Customers bolt their tools to this last piece of a robot arm. Its front, taken as zero, follows ISO 9409-1-50-4-M6: 63 mm pilot, 31.5 mm recess, four M6 on 50 mm from 45° and a 6 mm pin hole at 180°. At 35 mm behind it lies the wrist, 80 mm across, with a 60 mm spigot 2.5 mm long, eight M3 threads on 70 mm from 22.5° and a 3 mm pin on 68 mm at 59°. A 58 mm circuit board hangs from the wrist into this piece, with plugs and leads, and has lamps every 45° from 0°. They must light a clear ring, 80 mm outside, 2 mm thick and 7.7 mm wide, next to the wrist. An M10 × 0.75 socket at 0° and a button at 270° sit in the side, 17 mm from the front. The load is 5 kg, with up to 57 N m of twist. Splash-proof; 3,000 a year.

The front is fixed by the standard, so the work lies behind it. I turn a cup from 6061. A 60 mm room houses the board and fits the wrist's spigot; an 11 mm floor gives the M6 screws their full thread. Under the recess 4.5 mm remain.

Eight M3 × 30 run from the front side into the wrist. Their heads sit in 5 mm deep pockets in the shoulder beside the pilot, so a tool plate covers them. At 2.9 kN each they hold 8 × 2,900 × 0.12 × 0.035 = 97 N m, against 57.

Next to the wrist the outside steps down to 75.7 mm, where the clear ring is bedded in silicone. Eight windows, 10 mm wide, let the light through; the screws pass between them.

Socket and button screw into the 10 mm side wall, on 14 mm spot faces that give their seals a flat seat.

Bare joints would let splashes in: the four M6 holes run through the floor into the board's room, and water can creep along the M3 screws to the face at the wrist. So I close that face with flange sealant, and all M3 and M6 screws go in with a thread compound that seals. An M6 hole without a tool's screw gets a set screw, M6 × 8, in the same compound. Customers fit the M6 screws themselves and need fresh compound at each change of tool; the customer's manual must say so.

CAD program (CadQuery, mm):

```python
"""Tool flange. z runs toward the wrist: the front lies at z = -45, the wrist's face at z = -10.
Angles run anticlockwise as seen from the wrist."""

import math
import cadquery as cq

TOOL_OFFSET = 100
LEAD = 0.5  # lead-in chamfer
PILOT_PLAY = 0.02
DOWEL_PLAY = 0.03
M3_CLEAR, M3_SINK = 3.4, 6

R, OUT = 40, 55
FACE_Z = OUT - TOOL_OFFSET
NECK, LIGHT_RING, LIGHT_WALL = 10, 8, 2
# a circle of screws or pins: m, count, pcd, start
LIGHT_BED, NECK_DOWEL, NECK_DOWEL_OUT = 0.15, (3, 1, 68, 59), 4  # clear silicone beds the light ring and seals the windows; the pin clocks the flange
TOOL_ROOM_R = 30
TOOL_FLOOR = 34
WINDOW, WINDOW_COUNT = 10, 8  # a red, a green and a blue lamp stand behind each
ISO_PILOT_R, ISO_PILOT, ISO_RECESS_R, ISO_RECESS = 31.5, 6, 15.75, 6.5  # ISO 9409-1-50-4-M6
ISO_SCREW = (6, 4, 50, 45)
FLANGE_DOWEL = (6, 1, 50, 180)
TOOL_SCREW = (3, 8, 70, 22.5)
PORT_Z, PORT_X, PORT_FACE, PORT_THREAD, SOCKET_WAY, BUTTON_WAY = -28, 38.5, 14, 10, 0, 270


def broken(profile):
    """The corners of a profile; a third number is the chamfer there."""
    corners = []
    for before, (r, z, *size), after in zip([profile[-1], *profile], profile, [*profile[1:], profile[0]]):
        if not size:
            corners.append((r, z))
            continue
        for other in (before, after):
            share = size[0] / math.dist((r, z), other[:2])
            corners.append((r + (other[0] - r) * share, z + (other[1] - z) * share))
    return corners


def drills(ring, z, d, depth):
    """A circle of drills that reach down from z, or up if the depth is negative."""
    _, count, pcd, start = ring
    return (
        cq.Workplane("XY", origin=(0, 0, z))
        .polarArray(pcd / 2, start, 360, count)
        .circle(d / 2)
        .extrude(-depth)
    )


def tool_flange_profile():
    collar, step, shoulder = R - LIGHT_WALL - LIGHT_BED, -NECK - LIGHT_RING, FACE_Z + ISO_PILOT
    return [(0, FACE_Z + ISO_RECESS), (ISO_RECESS_R, FACE_Z + ISO_RECESS), (ISO_RECESS_R, FACE_Z, LEAD), (ISO_PILOT_R - PILOT_PLAY, FACE_Z, LEAD), (ISO_PILOT_R - PILOT_PLAY, shoulder),
            (R, shoulder, 0.8), (R, step), (collar, step), (collar, -NECK, 0.3), (TOOL_ROOM_R, -NECK, LEAD), (TOOL_ROOM_R, -TOOL_FLOOR), (0, -TOOL_FLOOR)]


windows = (
    cq.Workplane("XY", origin=(0, 0, -NECK))
    .polarArray(R, 0, 360, WINDOW_COUNT)
    .rect(R, WINDOW)
    .extrude(-(LIGHT_RING - 0.5))
)
port = (
    cq.Workplane("YZ", origin=(PORT_X, 0, PORT_Z))
    .circle(PORT_FACE / 2)
    .extrude(3)
    .union(cq.Workplane("YZ", origin=(PORT_X, 0, PORT_Z)).circle(PORT_THREAD / 2).extrude(-11))
)

flange = (
    cq.Workplane("XZ")
    .polyline(broken(tool_flange_profile()))
    .close()
    .revolve(360, (0, 0, 0), (0, 1, 0))
    .cut(drills(ISO_SCREW, -TOOL_FLOOR, ISO_SCREW[0], 12))  # through the floor: a tool's screw or a set screw closes each, in sealing compound
    .cut(drills(FLANGE_DOWEL, FACE_Z, FLANGE_DOWEL[0], -(ISO_PILOT + 0.5)))
    .cut(drills(TOOL_SCREW, -NECK, M3_CLEAR, TOOL_FLOOR))
    .cut(drills(TOOL_SCREW, -TOOL_FLOOR, M3_SINK, 12))
    .cut(drills(NECK_DOWEL, -NECK, NECK_DOWEL[0] + DOWEL_PLAY, NECK_DOWEL_OUT + 1.5))
    .cut(windows)  # windows that let the light out to the ring
)
for way in (SOCKET_WAY, BUTTON_WAY):
    flange = flange.cut(port.rotate((0, 0, 0), (0, 0, 1), way))

result = flange
```
